- Finger catch that keeps a clamp lever from opening fully by accident.
- Datum: the catch's pivot, z = 0 on the deck; seen from above, in mm.
- Pivot: shoulder screw, 5 across, 8 long under its head. A wave washer below takes 0.7 and gives the friction that holds the catch.
- Lever: hub of radius 15 about (−19, 15), turning clockwise to open, with a notch in its rim from radius 11 outward. The catch must stand in the notch at about (−6.4, 10.6), and leave the hub after a 25° clockwise swing.
- Pedestal: a fixed cylinder of radius 19 about (0, −28), taller than the catch. It is the only thing to stop against.
- Load: 2 N m on the lever, about 150 N at the notch.
- 300 a year.

Three arms leave a 10 mm hub, and each has one task. The nose, 3.6 mm wide, stands in the lever's notch. The heel lies against the pedestal when the catch is in. The tail carries a 7 mm knob for the finger and meets the pedestal after 25°. By then the nose is about 1 mm clear of the hub.

The lever's push turns the catch anticlockwise, onto its heel, so pulling harder on the lever can't throw the catch out. Of the 150 N, about 115 N bend the nose 7.4 mm from the hub, which gives 54 MPa in a section 3.6 × 7.3 mm. 6061 bears that several times over.

The outline is milled from plate, with 3 mm fillets where the arms meet the hub. At 7.3 mm thick it fills the shoulder's length less the washer. It is anodised black.

CAD program (FreeCAD, mm):

```python
"""Safety catch; z = 0 on its underside, which lies 0.7 above the deck."""

import FreeCAD as App
import Part
from FreeCAD import Vector
from math import acos, atan2, cos, degrees, hypot, radians, sin, sqrt


def polar(r, angle):
    return r * cos(radians(angle)), r * sin(radians(angle))


PEDESTAL_D = 38
WASHER_GAP = 0.7
CATCH_REACH, CATCH_SWING, CATCH_SHOULDER = 28, 25, (5, 8)
CATCH_T = CATCH_SHOULDER[1] - WASHER_GAP
CATCH_HUB_R, CATCH_ARM_W, CATCH_NOSE_W, CATCH_KNOB_R, CATCH_ROUND, CATCH_HEEL_L, CATCH_TAIL_L = 5, 5, 3.6, 3.5, 3, 11, 17


def to_pedestal(length, r):
    """The angle from the pedestal's middle at which an arm of the catch, with an end of that radius, lies against the pedestal."""
    return degrees(acos((CATCH_REACH ** 2 + length ** 2 - (PEDESTAL_D / 2 + r) ** 2) / (2 * CATCH_REACH * length)))


CATCH_NOSE = polar(12.4, 121)
CATCH_HEEL = polar(CATCH_HEEL_L, 270 - to_pedestal(CATCH_HEEL_L, CATCH_ARM_W / 2))
CATCH_TAIL = polar(CATCH_TAIL_L, 270 + to_pedestal(CATCH_TAIL_L, CATCH_KNOB_R) + CATCH_SWING)


def rounding(r, width):
    """Three points of the round between a circle about the origin and the left side of an arm along +x."""
    y = width / 2 + CATCH_ROUND
    centre = Vector(sqrt((r + CATCH_ROUND) ** 2 - y ** 2), y, 0)
    on_circle = centre * (r / (r + CATCH_ROUND))
    on_side = Vector(centre.x, width / 2, 0)
    middle = centre + ((on_circle + on_side) * 0.5 - centre).normalize() * CATCH_ROUND
    return [on_circle, middle, on_side]


def side_edges(points):
    """The edges of one side of an arm, from the hub outwards."""
    edges = [Part.Arc(*points[:3]).toShape(), Part.LineSegment(points[2], points[3]).toShape()]
    if len(points) > 4:
        edges.append(Part.Arc(*points[3:]).toShape())
    return edges


def catch_outline():
    arms = []
    # the arms, counterclockwise
    for tip, width, end_r in ((CATCH_NOSE, CATCH_NOSE_W, CATCH_NOSE_W / 2),
                              (CATCH_HEEL, CATCH_ARM_W, CATCH_ARM_W / 2),
                              (CATCH_TAIL, CATCH_ARM_W, CATCH_KNOB_R)):
        length = hypot(*tip)
        side = rounding(CATCH_HUB_R, width)
        if end_r > width / 2:
            side += [Vector(length - p.x, p.y, 0) for p in reversed(rounding(end_r, width))]
        else:
            side.append(Vector(length, width / 2, 0))

        turn = App.Rotation(Vector(0, 0, 1), degrees(atan2(tip[1], tip[0])))
        left = [turn.multVec(p) for p in side]
        right = [turn.multVec(Vector(p.x, -p.y, 0)) for p in side]
        end = turn.multVec(Vector(length + end_r, 0, 0))
        arms.append((right, end, left))

    edges = []
    for i, (right, end, left) in enumerate(arms):
        edges += side_edges(right)
        edges.append(Part.Arc(right[-1], end, left[-1]).toShape())
        edges += reversed(side_edges(left))
        # the hub, up to the next arm
        next_right = arms[(i + 1) % len(arms)][0]
        middle = (left[0] + next_right[0]).normalize() * CATCH_HUB_R
        edges.append(Part.Arc(left[0], middle, next_right[0]).toShape())
    return Part.Face(Part.Wire(edges))


part = catch_outline().extrude(Vector(0, 0, CATCH_T))
hole = Part.makeCylinder(CATCH_SHOULDER[0] / 2, CATCH_T + 2, Vector(0, 0, -1))

result = part.cut(hole)
Part.show(result)
```
